An upright screen is needed between the 10 MHz coil and the electronics of a benchtop plasma cleaner, 300 a year, tying base, rear wall and front wall together. With x forward from the rear wall (front wall at 203.5), y from its coil face toward the electronics and z up from the base (cover at 258.3), M4 joints lie at x 30.5/100.5/170.5, y −9 on the base; y −9, z 30.5/127.5/224.5 behind; y 11, z 25.5/127.5/229.5 in front; and x 45.5/115.5/151.5, z 130.5 for a 0.5 kg deck. The coil lies along x; 80 m³/h of air, a bare 5 mm coil lead (x 82.4, z 229.5) and 11 mm grommets (168.6, 166.5 and 167.5, 85.5) pass through, and it carries M3 units at 150.5/192.5, 48.5 and 119.5, 214.5/238.5, and an M10 switch at x 160.5, y 18 whose plunger stands 20 above its seat against the cover. The front wall's foot lies on the base from x 187 forward. An angle in the cover hangs behind the front wall down to z 240.3; its back is at x 202.3, and 4 further back while the cover goes on.

The screen carries induced currents, lets air through and braces three sheets. One piece of 1.5 mm 5052, laser cut and folded, does all three; aluminium loses less to a 10 MHz field than steel.

Flanges 18 wide meet base, rear and front. The first two hold press-in nuts, so their screws go in from outside the case; the front one has 5 mm holes for M4.

Air passes 27 slots of 4 × 40, together 4,230 mm²: 0.0222 m³/s / 0.00423 m² = 5.3 m/s at most. They stand upright, along the currents that the coil drives in the sheet, and so interrupt them little. The bare lead gets a 28 mm hole, which leaves 11.5 of air all round.

A tab 36 wide is cut from the top of the sheet and folded out 238.3 above the base, so that the switch's plunger, 20 higher, meets the cover. Small paired holes take cable ties.

The part in build123d (millimetres):

```python
"""Partition. The RF screen between coil bay and power bay; it also ties base, rear and front together.
The brief's zero lies at x -105.5, y 82, z 19.5 here; the axes point the same way."""

from build123d import *

X, Y, Z = (1, 0, 0), (0, 1, 0), (0, 0, 1)
NX = (-1, 0, 0)
STANDING = (Align.CENTER, Align.CENTER, Align.MIN)
CLINCH = {3: (4.2, 6.3, 1.5), 4: (5.4, 7.9, 2)}  # hole, body, height
HEIGHT = 279
FOOT_H = 18
COVER_T = 1.2
REAR_X, PANEL_X = -107, 101  # outer faces of the rear wall and the front panel
SHEET_T = 1.5
FLOOR_Z = FOOT_H + SHEET_T
REAR_IN = REAR_X + SHEET_T
WALL_X = PANEL_X - SHEET_T  # outer face of the front wall
WALL_IN = WALL_X - SHEET_T
FLANGE = 18
PARTITION_Y = 82  # its face toward the coil
BAY_Y = PARTITION_Y + SHEET_T
PARTITION_TOP, PARTITION_FLANGE_Z, BEND_CLEAR, SHELF_RELIEF = 271, (32, 257), 1, 2
PARTITION_FLOOR_SCREWS = [(x, PARTITION_Y - 9) for x in (-75, -5, 65)]
PARTITION_REAR_SCREWS = [(PARTITION_Y - 9, z) for z in (50, 147, 244)]
PARTITION_STUDS, PARTITION_STUD_HOLE = [(BAY_Y + 9.5, z) for z in (45, 147, 249)], 5
PARTITION_VENTS = [(-88 + 10 * i, z) for i in range(5) for z in (70, 190, 240)] + [(-20 + 10 * i, z) for i in range(6) for z in (70, 195)]
VENT_W, VENT_L = 4, 40
COVER_PUSH = 4
BUSH_HOLE = 10.2
AXIS_Z = 161
COVER_INTERLOCK = (55, 100)
INTERLOCK_REACH = 20
SHELF_Z, SHELF_L, SHELF_W = HEIGHT - COVER_T - INTERLOCK_REACH, 36, 31  # the partition's tab for the cover interlock
COIL_X = 20
COIL_R = 88
COIL_PITCH = 15
COIL_TURNS = 5.75
COIL_L = COIL_PITCH * COIL_TURNS
LEAD_RISE = 10
LEAD_BEND_R = 15
ANODE_LEAD, GRID_LEAD = (COIL_X - COIL_L / 2, AXIS_Z + COIL_R), (COIL_X + COIL_L / 2, AXIS_Z + LEAD_RISE + LEAD_BEND_R)
GROMMET_HOLE = 11
WIRE_GROMMET = (62, 105)
GROMMETS, ANODE_PASS_D = [GRID_LEAD, WIRE_GROMMET], 28  # the anode lead crosses the partition in free air
CUT_OUT = (14, 246)
CUT_OUT_HOLES = 24
CUT_OUT_SCREWS = [(CUT_OUT[0], CUT_OUT[1] + v * CUT_OUT_HOLES / 2) for v in (-1, 1)]
TERMINALS = (66, 68)
TERMINAL_HOLES = 42
TERMINAL_SCREWS = [(TERMINALS[0] + u * TERMINAL_HOLES / 2, TERMINALS[1]) for u in (-1, 1)]
DECK_Z = 122
DECK_SCREWS = [(x, DECK_Z + 28) for x in (-60, 10, 46)]
FAN_TIES, LOOM_TIES = [(x, 34) for x in (-70, 26)], [(82, z) for z in (130, 175)]
TIE_HOLE, TIE_SPAN = 3.2, 8


def at_x(x, spots):
    return [(x, y, z) for y, z in spots]


def at_y(y, spots):
    return [(x, y, z) for x, z in spots]


def at_z(z, spots):
    return [(x, y, z) for x, y in spots]


def place(point, way=Z, across=None):
    """Puts a piece's origin at point, its z along way and its x along across."""
    return Location(Plane(origin=point, z_dir=way, x_dir=across or (Y if way in (X, NX) else X)))


def drill(points, way, d, depth):
    with Locations(*[place(p, way) for p in points]):
        Cylinder(d / 2, depth, align=STANDING, mode=Mode.SUBTRACT)


def tie_holes(points, way, across):
    """Two holes through a sheet for each cable tie."""
    drill([Vector(p) + Vector(across) * s * TIE_SPAN / 2 for p in points for s in (-1, 1)], way, TIE_HOLE, SHEET_T)


def block(xs, ys, zs, mode=Mode.ADD):
    with Locations(tuple(sum(s) / 2 for s in (xs, ys, zs))):
        Box(*(abs(s[1] - s[0]) for s in (xs, ys, zs)), mode=mode)


def outline(corners, plane=Plane.XY):
    """A polygon of (u, v) or, for a rounded corner, (u, v, radius)."""
    points = [c[:2] for c in corners]
    if sum(a[0] * b[1] - b[0] * a[1] for a, b in zip(points, points[1:] + points[:1])) < 0:
        points.reverse()
    with BuildSketch(plane) as sketch:
        Polygon(*points, align=None)
        for u, v, radius in (c for c in corners if len(c) == 3):
            fillet(sketch.vertices().sort_by_distance((u, v, 0))[0], radius)
    return sketch.sketch


def folded(corners, t, plane):
    """The section of a sheet folded at right angles, inner radius t. The metal lies to the left of the corners."""
    points = [Vector(*c) for c in corners]
    lefts = [Vector(Z).cross(b - a).normalized() for a, b in zip(points, points[1:])]
    near, far = [corners[0]], [tuple(points[0] + lefts[0] * t)[:2]]
    for point, before, after in zip(points[1:], lefts, lefts[1:]):
        radii = (2 * t, t) if before.cross(after).Z > 0 else (t, 2 * t)
        near.append((point.X, point.Y, radii[0]))
        far.append((*tuple(point + (before + after) * t)[:2], radii[1]))
    return outline([*near, corners[-1], tuple(points[-1] + lefts[-1] * t)[:2], *far[::-1]], plane)


low, high = PARTITION_FLANGE_Z
bend = 2 * SHEET_T
sides = [(REAR_IN, BAY_Y - FLANGE), (REAR_IN, BAY_Y), (WALL_IN - SHEET_T, BAY_Y), (WALL_IN - SHEET_T, PARTITION_Y + FLANGE)]
rear, front = REAR_IN + bend + BEND_CLEAR, WALL_IN - FLANGE
shelf = (COVER_INTERLOCK[0] - SHELF_L / 2, COVER_INTERLOCK[0] + SHELF_L / 2)
with BuildPart() as partition:
    extrude(folded(sides[::-1], SHEET_T, Plane.XY.offset(low)), high - low)
    extrude(folded([(BAY_Y - FLANGE, FLOOR_Z), (BAY_Y, FLOOR_Z), (BAY_Y, low)], SHEET_T, Plane.YZ.offset(rear)), front - rear)
    block((rear, WALL_IN - bend - COVER_PUSH), (PARTITION_Y, BAY_Y), (high, PARTITION_TOP))
    block((shelf[0] - SHELF_RELIEF, shelf[1] + SHELF_RELIEF), (PARTITION_Y, BAY_Y), (SHELF_Z - bend, PARTITION_TOP), Mode.SUBTRACT)
    extrude(folded([(BAY_Y, SHELF_Z - 2 * bend), (BAY_Y, SHELF_Z), (PARTITION_Y + SHELF_W, SHELF_Z)], SHEET_T, Plane.YZ.offset(shelf[0])), SHELF_L)
    with BuildSketch(Plane.XZ.offset(-BAY_Y)):
        with Locations(*PARTITION_VENTS):
            SlotOverall(VENT_L, VENT_W, rotation=90)
    extrude(amount=SHEET_T, mode=Mode.SUBTRACT)
    drill(at_y(PARTITION_Y, GROMMETS), Y, GROMMET_HOLE, SHEET_T)
    drill(at_y(PARTITION_Y, [ANODE_LEAD]), Y, ANODE_PASS_D, SHEET_T)
    tie_holes(at_y(PARTITION_Y, FAN_TIES), Y, Z)
    tie_holes(at_y(PARTITION_Y, LOOM_TIES), Y, X)
    drill(at_y(PARTITION_Y, DECK_SCREWS), Y, CLINCH[4][0], SHEET_T)
    drill(at_y(PARTITION_Y, TERMINAL_SCREWS + CUT_OUT_SCREWS), Y, CLINCH[3][0], SHEET_T)
    drill(at_z(FLOOR_Z, PARTITION_FLOOR_SCREWS), Z, CLINCH[4][0], SHEET_T)
    drill(at_x(REAR_IN, PARTITION_REAR_SCREWS), X, CLINCH[4][0], SHEET_T)
    drill(at_x(WALL_IN, PARTITION_STUDS), NX, PARTITION_STUD_HOLE, SHEET_T)
    drill([(*COVER_INTERLOCK, SHELF_Z)], Z, BUSH_HOLE, SHEET_T)

result = partition.part
```
